The outer link of a hand-swung lifting arm needs a main beam, light because the operator moves it. Distances are from the elbow's axis: the beam starts at 63 mm, on a flat 61 mm wide on the elbow's hub, and ends at 1016 in a welded sheet-metal tip 60 mm wide and 100 high, from which a rope pulls down with at most 1.08 kN at 1275; over a sheave in the tip it runs back to the hoist behind the elbow, 196 mm above the beam's axis. A second tube, 60 mm wide, is welded under its first 453 mm, and a 7 mm signal cable enters from above at 130 through a grommet for a 14 mm hole and leaves at the tip. Indoors; 100 a year.

A closed box section resists both the load's bending and the twist from a sideways pull, and hides the cable. I take 60 × 100 × 4 tube in S355: 60 mm fits the hub's flat, and the section carries straight on into the tip.

At the hub the downward pull bends it with 1.08 kN × 1.212 m = 1.3 kN·m. The rope's run back takes off 1.08 kN × 0.196 m = 0.2, and the arm's own weight adds about 0.1, so I keep 1.3 as the safe figure. The tube's section modulus is about 31 cm³, so it sees 43 MPa there, and some 47 beside the cable's hole, even without help from the tube below. Taken as a plain cantilever it bends by about 2 mm, so a thicker wall would mostly add weight to swing; this one weighs 9 kg.

It is sawn square to 953 mm. The only hole is the grommet's 14 mm, in the top wall 67 mm from the hub's end.

The part in build123d (millimetres):

```python
"""Outer arm tube, along X with Z up; x = 0 is its hub end, 63 mm from the elbow's axis."""

from math import radians, sin, tan
from typing import NamedTuple
from build123d import *

INNER_REACH = 1325
DECK_L = 1240
DECK_W = 1180
DECK_Z = 230
FRAME_TUBE = (60, 40, 4)  # wide, high, wall
LONG_TUBE_L = DECK_L - 2 * FRAME_TUBE[0]
BARREL_FLAT = 18
LEG_TUBE, LEG_REACH, LEG_BLOCK = (50, 80, 4), 522, 60
LEG_TUBE_L = LEG_REACH - LEG_BLOCK / 2 - BARREL_FLAT
LEAD_X = 300
PUSH_TUBE, RAIL_TUBE = (30, 30, 2), (20, 20, 2)
PUSH_Y = 270
PUSH_Z = 947
PUSH_FOOT_T = 8
PUSH_POST_L = PUSH_Z - DECK_Z - PUSH_FOOT_T
INNER_TUBE, INNER_Z, INNER_FLAT = (80, 120, 6), 2004, 57
BLOCK_L = 150
INNER_L = INNER_REACH - BLOCK_L / 2 - INNER_FLAT
POST_TUBE = (60, 40, 4)
BRACE_TUBE, BRACE_Z, BRACE_ANGLE = (60, 80, 4), 1612, 31
BRACE_L = (INNER_Z - BRACE_Z) / sin(radians(BRACE_ANGLE))
YOKE_Z, YOKE_T, YOKE_GAP, YOKE_WEB = 1374, 12, 80, (60, 60, 4)
YOKE_HALF = 54
YOKE_TOP = YOKE_Z + YOKE_GAP + 2 * YOKE_T
POST_FOOT = (60, 2 * YOKE_HALF, 15)
POST_Z = YOKE_TOP + POST_FOOT[2]
POST_L = INNER_Z - POST_Z
STOP_R = 100
STOP_HOLE = 25.2
ARCH_X = 160
LOOP_X = 1085
GROMMET_HOLE = 14
OUTER_TUBE = (60, 100, 4)
OUTER_FLAT = 63
DOUBLER_TUBE = (60, 50, 4)
DOUBLER_L = 410
DOUBLER_BEVEL = 60
TIP_X = 1016
SIGNAL_IN_X = 130
STUB_L = 31
UP, DOWN = (0, 0, 1), (0, 0, -1)
UNDER = (Align.CENTER, Align.CENTER, Align.MAX)
PITCH = {3: 0.5, 4: 0.7, 5: 0.8, 6: 1, 8: 1.25, 10: 1.5, 12: 1.75, 16: 2, 20: 2.5}


class Drilled(NamedTuple):
    """A hole: where it starts, its way, size and depth; a tapped one has a pitch, and a core that may run on."""
    at: tuple
    along: tuple
    d: float
    depth: float
    pitch: float = 0
    core: float = 0
    sink: float = 0
    reamed: bool = False


def tapped(at, d, depth, along=DOWN, blind=False, pitch=None):
    pitch = pitch or PITCH[d]
    return Drilled(at, along, d, depth, pitch, depth + 3 * pitch if blind else 0)


def facing(at, normal):
    return Location(Plane(at, z_dir=normal))


def drill(holes):
    """Cuts the holes in the part that is being built."""
    for hole in holes:
        with Locations(facing(hole.at, -Vector(hole.along))):
            Cylinder(hole.d / 2, hole.depth, align=UNDER, mode=Mode.SUBTRACT)
            if hole.core:
                Cylinder((hole.d - hole.pitch) / 2, hole.core, align=UNDER, mode=Mode.SUBTRACT)
            if hole.sink:
                Cone(hole.d / 2, hole.sink / 2, (hole.sink - hole.d) / 2, align=UNDER, mode=Mode.SUBTRACT)


def box_tube(size, length, start=0, end=0, holes=()):
    """Cold-formed tube along X, its ends sawn at a bevel."""
    w, h, wall = size
    with BuildPart() as part:
        with BuildSketch(Plane.YZ.offset(-h)):
            RectangleRounded(w, h, 2 * wall)
            RectangleRounded(w - 2 * wall, h - 2 * wall, wall, mode=Mode.SUBTRACT)
        extrude(amount=length + 2 * h)
        split(bisect_by=Plane((0, 0, 0), z_dir=(1, 0, -tan(radians(start)))))
        split(bisect_by=Plane((length, 0, 0), z_dir=(-1, 0, tan(radians(end)))))
        drill(holes)
    return part.part


def vent(size, x):
    """The hole that lets the air out of a tube while it is welded shut."""
    return [Drilled((x, 0, -size[1] / 2), UP, 4, size[2])]


TUBES = {
    "End tube": (FRAME_TUBE, DECK_W, 0, 0, vent(FRAME_TUBE, DECK_W / 2)),
    "Long tube": (FRAME_TUBE, LONG_TUBE_L, 0, 0, vent(FRAME_TUBE, LONG_TUBE_L / 2) + [
        tapped((LONG_TUBE_L / 2 + way * LEAD_X, 0, -FRAME_TUBE[1] / 2), 4, FRAME_TUBE[2], UP) for way in (-1, 1)]),
    "Leg tube": (LEG_TUBE, LEG_TUBE_L, 0, 0, vent(LEG_TUBE, LEG_TUBE_L / 2)),
    "Push post": (PUSH_TUBE, PUSH_POST_L, 0, -45, []),
    "Push bar": (PUSH_TUBE, 2 * PUSH_Y, -45, 45, []),
    "Push rail": (RAIL_TUBE, 2 * PUSH_Y - PUSH_TUBE[0], 0, 0, vent(RAIL_TUBE, PUSH_Y)),
    "Inner arm tube": (INNER_TUBE, INNER_L, 0, 0, [Drilled((x - INNER_FLAT, 0, way * INNER_TUBE[1] / 2), (0, 0, -way), d, INNER_TUBE[2], pitch) for x, way, d, pitch in (
        (ARCH_X, 1, 16, 1.5), (LOOP_X, -1, 16, 1.5), (INNER_REACH - STOP_R, 1, STOP_HOLE, 0), (INNER_REACH - STOP_R, -1, STOP_HOLE, 0))]),
    "Roller post": (POST_TUBE, POST_L, 0, 0, vent(POST_TUBE, POST_L / 2)),
    "Yoke web": (YOKE_WEB, YOKE_GAP, 0, 0, vent(YOKE_WEB, YOKE_GAP / 2)),
    "Brace": (BRACE_TUBE, BRACE_L, BRACE_ANGLE, BRACE_ANGLE - 90, vent(BRACE_TUBE, BRACE_L / 2)),
    "Outer arm tube": (OUTER_TUBE, TIP_X - OUTER_FLAT, 0, 0, [Drilled((SIGNAL_IN_X - OUTER_FLAT, 0, OUTER_TUBE[1] / 2), DOWN, GROMMET_HOLE, OUTER_TUBE[2])]),
    "Doubler": (DOUBLER_TUBE, DOUBLER_L, 0, DOUBLER_BEVEL, vent(DOUBLER_TUBE, DOUBLER_L / 2)),
    "Hoist stub": (OUTER_TUBE, STUB_L, 0, 0, vent(OUTER_TUBE, STUB_L / 2)),
}

result = box_tube(*TUBES['Outer arm tube'])
```
